- Lower of two roof plates on a clock's glass cover; it joins the posts and takes the pull of the carrying handle.
- Datum: centre of the plate.
- Four posts below, 6.5 mm square, with outer faces at ±80 and ±49 mm; M2 threads in their tops at (±77.6, ±46.6).
- Glass panes between the posts end level with the post tops and are closed off by this plate.
- A second plate, 175 × 103 mm with bowed ends, lies flat on top and hides the fixings.
- Two M3 handle stems pass through both plates at (±21.5, 0), with nuts underneath.
- Lifting the clock pulls 26 N, shared by the two stems. The upper plate isn't fixed to the posts.
- Visible edge, dry rooms. 10,000 a year.

The handle pulls near the middle and the posts hold the corners, so this plate bends. Taken as a beam, each stem gives 13 N × 56 mm = 730 N mm. On 1.2 mm brass, about 100 mm wide at the stem holes, that is some 30 MPa: safe, though the middle springs up by about 1 mm, and more because only the corners are held. That needs a lifting test.

I blank and pierce it from brass C260 strip and lacquer it. The post holes are countersunk to 4.4 mm, so that M2 heads sit flush and the upper plate lies flat. The sinks are 0.9 mm deep and leave a thin land below. The stems get 3.2 mm holes.

At 178 × 106 mm, with ends bowed by 2.5 mm, it covers posts and glass and shows a 1.5 mm step below the upper plate.

CAD program (CadQuery, mm):

```python
"""Under roof."""

import cadquery as cq

M2 = 2
M3 = 3
CLEAR = {M2: 2.2, M3: 3.2}
SINK = 4.4
SINK_HOLE = 2.65
SHEET = 1.2
CASE_X = 80
CASE_Y = 49
POST_HOLE = 2.4
UNDER_ROOF = (86.5, 53, 2.5)
BALL_X = 21.5


def both(x, y):
    return [(-x, y), (x, y)]


def corners(x, y):
    return [(-x, -y), (x, -y), (x, y), (-x, y)]


POST_SCREWS = corners(CASE_X - POST_HOLE, CASE_Y - POST_HOLE)

x, y, bow = UNDER_ROOF
plate = (
    cq.Workplane("XY")
    .moveTo(-x, -y)
    .lineTo(x, -y)
    .threePointArc((x + bow, 0), (x, y))
    .lineTo(-x, y)
    .threePointArc((-x - bow, 0), (-x, -y))
    .close()
    .extrude(SHEET)
    .edges("|Z")
    .fillet(0.8)
)
plate = (
    plate.faces(">Z")
    .workplane(origin=(0, 0, 0))
    .pushPoints(both(BALL_X, 0))
    .hole(CLEAR[M3])
)
plate = (
    plate.faces(">Z")
    .workplane(origin=(0, 0, 0))
    .pushPoints(POST_SCREWS)
    .cskHole(SINK_HOLE, SINK, 90)
)

result = plate
```
